When a gripper closes, its crosshead rises until it meets a stop, and this part carries that stop, which must be adjustable in height and stay as set. The crosshead runs parallel to an upright aluminium face and occupies the space from 13 to 23 mm in front of it; closed, it can push up with 120 N. The face can be tapped and ends 13.3 mm above the crosshead's closed upper edge. A nut tab on the crosshead reaches 14 mm to each side of its middle and must stay free, and a cover lies 20 mm above the closed edge. The gripper is assembled once and adjusted with a small key. One per machine, 40 a year.

An M4 set screw, locked by a plain nut, gives a fine stop, 0.7 mm a turn, so the part is just a block to hold it: 6061, 26 x 24 x 10, milled, with the stop's thread cut first.

The thread stands 18 from the mounting face, over the middle of the crosshead's thickness. The block lies 2.3 above the closed crosshead, so only the screw's tip touches. A 16 long screw then ends 16 above that edge, under the cover.

Two M4 x 30 screws pass through the block's 24 into the face. They are 16 apart and straddle the set screw with 3.75 of metal between the holes. The stop's 120 N at 18 makes 2.2 N m at the foot: about 5 MPa there, and some 220 N in each screw, if the block tips about its edge 5 away. Both are small.

The model, in build123d:

```python
"""Jaw stop block. The origin is the middle of its mounting face, 7.3 above the crosshead's closed upper edge
and 29 from the crosshead's middle, towards -x. y points out of the face, and z up."""

import math
from dataclasses import dataclass
from build123d import *

X = Vector(1, 0, 0)
Y = Vector(0, 1, 0)
Z = Vector(0, 0, 1)
MID = Align.CENTER
MIN = Align.MIN
ABOVE = (MID, MID, MIN)
BEHIND = (MID, MIN, MID)
CUT = Mode.SUBTRACT


def tan(degrees):
    return math.tan(math.radians(degrees))


def row(count, pitch, middle=0):
    return [middle + (k - (count - 1) / 2) * pitch for k in range(count)]


CAP = "Cap screw"
FLAT = "Countersunk screw"
CLEARANCE = {3: 3.4, 4: 4.5, 5: 5.5, 6: 6.6, 8: 9}
COUNTERBORE = {3: 6.5, 4: 8, 5: 10, 6: 11, 8: 17}
FLAT_HEAD = 2.24  # times the thread's diameter


@dataclass
class Bolts:
    """A set of like screws. The points lie on the face of the tapped piece, and way is where the screws point."""
    kind: str
    d: int
    length: float
    grip: float  # what is clamped under the head
    way: Vector
    points: list
    sink: float = 0  # depth of the counterbore
    through: float = 0  # thickness of a piece that is tapped right through


PLATE = 12  # structural aluminium plate


@dataclass
class Guide:
    """A profile rail and its ball block."""
    rail_w: float
    rail_h: float
    waist: float
    pitch: float
    hole: float
    head: float
    sink: float
    height: float
    gap: float
    block_w: float
    block_l: float
    steel_l: float
    along: float
    across: float
    thread: int
    deep: float

    def holes(self, length, middle=0):
        return row(int((length - 10) // self.pitch) + 1, self.pitch, middle)

    def block_holes(self):
        return [(a, b) for a in row(2, self.along) for b in row(2, self.across)]


G12 = Guide(12, 8, 10, 25, 3.5, 6, 4.5, 13, 3, 27, 34.7, 21.7, 15, 20, 3, 3.5)
HEIGHT = 645
SKIRT_Z = 15  # gap over the floor
DECK_Z = SKIRT_Z + HEIGHT
COLUMN_Y = 353
COLUMN_BACK = COLUMN_Y + PLATE
SHAFT_Z = DECK_Z + 253
HEAD_AT = Vector(0, COLUMN_BACK, SHAFT_Z)  # between the shafts, on the column's back
BAR_SWING = 50
BLOCK_T = 30
BLOCK_BACK = HEAD_AT + Y * BLOCK_T
LEVER_REACH = 40
GRIP_STROKE = 2 * LEVER_REACH * tan(BAR_SWING / 2)
CROSSHEAD_AT = BLOCK_BACK + (0, G12.height, GRIP_STROKE / 2)  # between its pins, on the ball block
CROSSHEAD_T = 10
CROSSHEAD_TOP = 13
GRIP_MOTOR_AT = BLOCK_BACK + (0, 47, -24)
GRIP_NUT_AT = Vector(0, GRIP_MOTOR_AT.Y, CROSSHEAD_AT.Z + CROSSHEAD_TOP)
JAW_STOP_AT, JAW_STOP_SIZE, JAW_STOP_SCREW, JAW_STOP_SCREW_L = BLOCK_BACK + (-29, 0, 39), (26, 24, 10), 4, 16
JAW_STOP_TIP = Vector(JAW_STOP_AT.X, CROSSHEAD_AT.Y + CROSSHEAD_T / 2, GRIP_NUT_AT.Z)
JAW_STOP_BOLTS = Bolts(CAP, 4, 30, JAW_STOP_SIZE[1], -Y, [JAW_STOP_AT + X * x for x in row(2, 16)])


def facing(point, way, x_dir=None):
    """A place whose z axis points along way."""
    return Plane(point, x_dir=x_dir or (Y if abs(Vector(way).X) > 0.5 else X), z_dir=way).location


def bore(points, way, d, depth):
    with Locations(*[facing(p, way) for p in points]):
        Cylinder(d / 2, depth, align=ABOVE, mode=CUT)


def clearance_holes(origin, *sets):
    for b in sets:
        seats = [p - origin - b.way * b.grip for p in b.points]
        bore(seats, b.way, CLEARANCE[b.d], b.grip)
        if b.sink:
            bore(seats, -b.way, COUNTERBORE[b.d], b.sink)
        if b.kind == FLAT:
            with Locations(*[facing(p, b.way) for p in seats]):
                Cone(FLAT_HEAD * b.d / 2, b.d / 2, (FLAT_HEAD - 1) * b.d / 2, align=ABOVE, mode=CUT)


with BuildPart() as block:
    Box(*JAW_STOP_SIZE, align=BEHIND)
    bore([JAW_STOP_TIP - JAW_STOP_AT], Z, JAW_STOP_SCREW, JAW_STOP_SCREW_L)
    clearance_holes(JAW_STOP_AT, JAW_STOP_BOLTS)

result = block.part
```
